A foot latch on the floor keeps a shelf trolley docked. It swings on a stand, which is your part; 40 a year.

Datum: the latch's pivot, 120 mm above the floor. The pivot is a shoulder screw with an M10 thread, 16 mm long. A second screw of the same kind limits the swing. It is 70 mm from the pivot toward the pedal, on a line that rises 4.5 degrees. Both enter from the latch's side.

The stand rises from the middle of an 8 mm steel floor plate, 130 mm long in the latch's direction, whose centre is 35 mm from the pivot toward the pedal. The trolley's underside passes 70 mm above the pivot.

A jammed load pushes the pivot with 1,200 N toward the pedal and about 550 N down. Trolleys bring in dirt and water.

Both screws are parallel and close together, so one upright plate can hold them. I choose 15 mm S235 because the threads are cut straight into it: that gives an M10 screw one and a half diameters of thread and uses nearly all of its 16 mm.

The plate is 110 mm long, 20 mm beyond each screw, and fits on the 130 mm floor plate for welding. It ends 20 mm above the pivot, well under the trolley, with the top corners rounded to 10 mm for the sake of feet.

The push acts along the plate's length, 112 mm above the weld. That makes 134 N m on a 110 x 15 mm section, or about 4 MPa. The laser cuts the outline and marks the two holes' centres, which keeps them true to each other. The holes are then drilled 8.5 mm and tapped M10, because a laser leaves so small a hole in 15 mm plate tapered and hard-edged. The model's 10 mm circles show the threads' outside diameter and are not to be cut. Bare S235 would rust in the water that the trolleys bring in, so the stand is painted after welding, with the threads plugged.

The model, in build123d:

```python
"""Latch stand, lying on its side: the origin is on the pivot's axis, which is z; y is up, and the pedal is toward -x. The latch is on the face at z = 15."""

from math import cos, radians, sin
from build123d import *

TROLLEY = Pos(-1074, 37, 0)  # the docked trolley's place on the floor
DOCK_FOOT = (130, 120, 8)
LATCH_AT = TROLLEY.position + Vector(35, 74, 120)
LATCH_STOP = 70
LATCH_SWING = 9
STAND_T = 15
STAND_EDGE = 20


def polar(r, angle, centre=(0, 0)):
    return centre[0] + r * cos(radians(angle)), centre[1] + r * sin(radians(angle))


STAND_H, STOP_PIN = LATCH_AT.Z - DOCK_FOOT[2], polar(LATCH_STOP, 180 - LATCH_SWING / 2)

with BuildPart() as stand:
    with BuildSketch() as side:
        with Locations((-LATCH_STOP / 2, -STAND_H)):
            Rectangle(LATCH_STOP + 2 * STAND_EDGE, STAND_H + STAND_EDGE, align=(Align.CENTER, Align.MIN))
        fillet(side.vertices().group_by(Axis.Y)[-1], 10)
        with Locations((0, 0), STOP_PIN):
            Circle(10 / 2, mode=Mode.SUBTRACT)
    extrude(amount=STAND_T)

result = stand.part
```
